We need the pinion between a servo motor and the centre wheel of a robot's turning joint. Take the motor's mounting face as datum, and measure down from it. The shaft has six splines, 26 × 32 × 6 mm, with a shoulder at 8 mm and its end at 40 mm, where there is an M8 thread 19 deep. The wheel has 110 teeth of module 2.5 at 20°, lies between 49 and 73 mm, and its axis is 165 mm away. The reduction must be 5:1. The pinion runs in oil, in a cast pocket 64 mm across. Other gears turn 78 mm below the datum; past them there is room only on the pinion's own axis, 15 mm across and down to 90 mm. Torque is 28 N m in steady use and 70 N m at peak, in both directions, at up to about 4,000 turns a minute. Make 400 a year.

Ratio and centre distance leave 22 teeth of module 2.5, with a tip diameter of 60 that clears the pocket. At peak the teeth carry 70 / 0.0275 = 2.5 kN. Over a 24 mm face that is about 130 MPa of bending, and it reverses with every move. I choose 16MnCr5, turned, splined and hobbed, with the teeth case hardened.

The teeth are 28 mm long, so they overlap the wheel by 2 mm at each end and need no exact setting. They lie beyond the end of the shaft, so the splined socket doesn't thin their root. Around the socket the hub is 45 mm across, 6.5 mm thick over the splines.

The shaft is round, at 26 mm between the splines and 32 mm over them, so the socket is cut round too, to 26 H7 and 32 H10. With plain flats from corner to corner it would measure only 25 and 31.4 mm, and the shaft couldn't enter. At the socket's foot a relief groove 33 mm across runs from 39 to 44 mm below the datum. Without it the spline grooves would end against solid metal, 3 mm outside the bore's wall, and the tool would have no run-out. The relief groove leaves 6 mm of hub around it, and 31 mm of spline on the shaft. One M8 × 50 from below draws the hub against the shaft's shoulder, through 31 mm of solid metal.

The model, in build123d:

```python
"""A1 pinion."""

import math
from dataclasses import dataclass
from build123d import *

PITCH = {3: 0.5, 4: 0.7, 5: 0.8, 6: 1, 8: 1.25, 10: 1.5, 12: 1.75, 16: 2, 20: 2.5, 24: 3}
TAP_DRILL = {3: 2.5, 4: 3.3, 5: 4.2, 6: 5, 8: 6.8, 10: 8.5, 12: 10.2, 16: 14, 20: 17.5, 24: 21}
CLEARANCE = {3: 3.4, 4: 4.5, 5: 5.5, 6: 6.6, 8: 9, 10: 11, 12: 13.5, 16: 17.5, 20: 22, 24: 25}
UP = (0, 0, 1)
DOWN = (0, 0, -1)


def polar(radius, angle):
    return radius * math.cos(math.radians(angle)), radius * math.sin(math.radians(angle))


def circle_of(diameter, count, start=0):
    return [polar(diameter / 2, start + 360 * k / count) for k in range(count)]


@dataclass(eq=False)
class Drilling:
    """A hole that goes down from its place; tap is its thread, and thread how deep that runs."""
    at: Location
    d: float
    depth: float
    tap: int = 0
    thread: float = 0
    reamed: bool = False
    pitch: float = 0


def tapped(at, d, thread, depth=None):
    return Drilling(at, TAP_DRILL[d], depth or thread + math.ceil(3 * PITCH[d]), d, thread)


@dataclass(eq=False)
class Bolts:
    """A pattern of screws. Their joint face is z = 0; the heads bear at z = grip."""
    points: list
    d: int
    length: int
    grip: float

    def heads(self, face):
        return [face * Pos(x, y, self.grip) for x, y in self.points]

    def clear(self, face):
        return [Drilling(at, CLEARANCE[self.d], self.grip + 1) for at in self.heads(face)]

    def tapped(self, face, through=0):
        thread = through + math.ceil(2 * PITCH[self.d]) if through else self.length - self.grip + math.ceil(2 * PITCH[self.d])
        return [tapped(face * Pos(x, y), self.d, thread) for x, y in self.points]


@dataclass(eq=False)
class Motor:
    """A servo motor. Its mounting face is z = 0, the shaft points to -Z, and the sockets stand on +X."""
    side: float
    length: float
    pilot_d: float
    spline: tuple  # ISO 14, six splines: root, tip, width
    shaft_l: float
    bolts: Bolts
    torque: float  # at standstill, without end
    amps: float
    kw: float
    kg: float


LARGE = Motor(180, 270, 130, (26, 32, 6), 40, Bolts(circle_of(215, 4, 45), 12, 35, 16), 28, 22, 6, 26)
SMALL = Motor(120, 200, 95, (18, 22, 5), 40, Bolts(circle_of(140, 4, 45), 8, 25, 11), 10, 8, 2.5, 9)
MOTORS = {"A1": LARGE, "A2": LARGE, "A3": LARGE, "A5": SMALL, "A6": SMALL}
SPUR = {"A1": (2.5, 22, 110, 24), "A6": (2, 36, 104, 16)}  # offset stages: module, pinion, wheel, face width
BACKLASH = 0.15
INPUT_SEAL = {LARGE: (45, 62, 8), SMALL: (32, 47, 7)}  # DIN 3760: shaft, bore, width


def outline(points):
    """A sketch through (x, y) or (x, y, corner radius); a sketch stays as it is."""
    if isinstance(points, Sketch):
        return points
    with BuildSketch() as sketch:
        Polygon(*[p[:2] for p in points], align=None)
        for p in points:
            if len(p) > 2:
                fillet(sketch.vertices().sort_by_distance((*p[:2], 0))[0], p[2])
    return sketch.sketch


def turned(profile, at=Location()):
    """A body of revolution about Z, through (r, z) or (r, z, corner radius)."""
    with BuildPart() as solid:
        revolve(Plane.XZ * outline(profile), Axis.Z)
    return at * solid.part


def ring(inner, outer, z0, z1, at=Location()):
    """Between two diameters and two heights."""
    return turned([(inner / 2, z0), (outer / 2, z0), (outer / 2, z1), (inner / 2, z1)], at)


def slab(points, z0, z1, at=Location()):
    with BuildPart() as solid:
        extrude(Pos(0, 0, z0) * outline(points), z1 - z0, dir=UP)
    return at * solid.part


def spline_slots(motor):
    """Six slots, round at the tip as the shaft is; one stands on +X."""
    _, tip, width = motor.spline
    with BuildSketch() as sketch:
        for turn in (0, 60, 120):
            Rectangle(tip + 2, width, rotation=turn)
        Circle(tip / 2, mode=Mode.INTERSECT)
    return sketch.sketch


def spline_socket(motor):
    """Cuts the bore for the motor's shaft, which has its shoulder at z = -8. A relief groove at its foot lets the spline tool run out."""
    root, tip, _ = motor.spline
    floor = -motor.shaft_l - 4
    add(ring(0, root, floor, 0), mode=Mode.SUBTRACT)  # H7
    add(slab(spline_slots(motor), -motor.shaft_l - 1, 0), mode=Mode.SUBTRACT)  # H10 over the tips
    add(ring(0, tip + 1, floor, floor + 5), mode=Mode.SUBTRACT)


def gear_outline(module, teeth):
    """Involute teeth of 20 degrees; one tooth stands on +X."""
    pitch = module * teeth / 2
    base, root, tip = pitch * math.cos(math.radians(20)), pitch - 1.25 * module, pitch + module

    def flank(r):
        involute = lambda radius: math.tan(a := math.acos(min(base / radius, 1))) - a
        return math.degrees((math.pi * module / 2 - BACKLASH) / 2 / pitch + involute(pitch) - involute(r))

    radii = [max(base, root), (max(base, root) + tip) / 2, tip]
    with BuildSketch() as sketch:
        with BuildLine():
            for a in (360 * k / teeth for k in range(teeth)):
                for side in (-1, 1):
                    ThreePointArc([polar(r, a + side * flank(r)) for r in radii])
                    if base > root:
                        Line(polar(root, a + side * flank(root)), polar(base, a + side * flank(base)))
                Line(polar(tip, a - flank(tip)), polar(tip, a + flank(tip)))
                Line(polar(root, a + flank(root)), polar(root, a + 360 / teeth - flank(root)))
        make_face()
    return sketch.sketch


PINION_BOLTS = {"A1": Bolts([(0, 0)], 8, 50, 35), "A6": Bolts([(0, 0)], 8, 70, 54)}


def pinion_profile(axis):
    motor, (module, teeth, _, face) = MOTORS[axis], SPUR[axis]
    end, hub, tip, root = -motor.shaft_l - PINION_BOLTS[axis].grip, INPUT_SEAL[motor][0] / 2, module * (teeth + 2) / 2, (motor.spline[0] - 1) / 2
    return [(4.5, end), (tip, end), (tip, end + face + 4), (hub, end + face + 4), (hub, -9), (hub - 1, -8), (root, -8), (root, -motor.shaft_l - 4), (4.5, -motor.shaft_l - 4)]


axis = "A1"

with BuildPart() as piece:
    add(turned(pinion_profile(axis)))
    extrude(gear_outline(*SPUR[axis][:2]), 120, dir=DOWN, mode=Mode.INTERSECT)
    spline_socket(MOTORS[axis])

result = piece.part
```
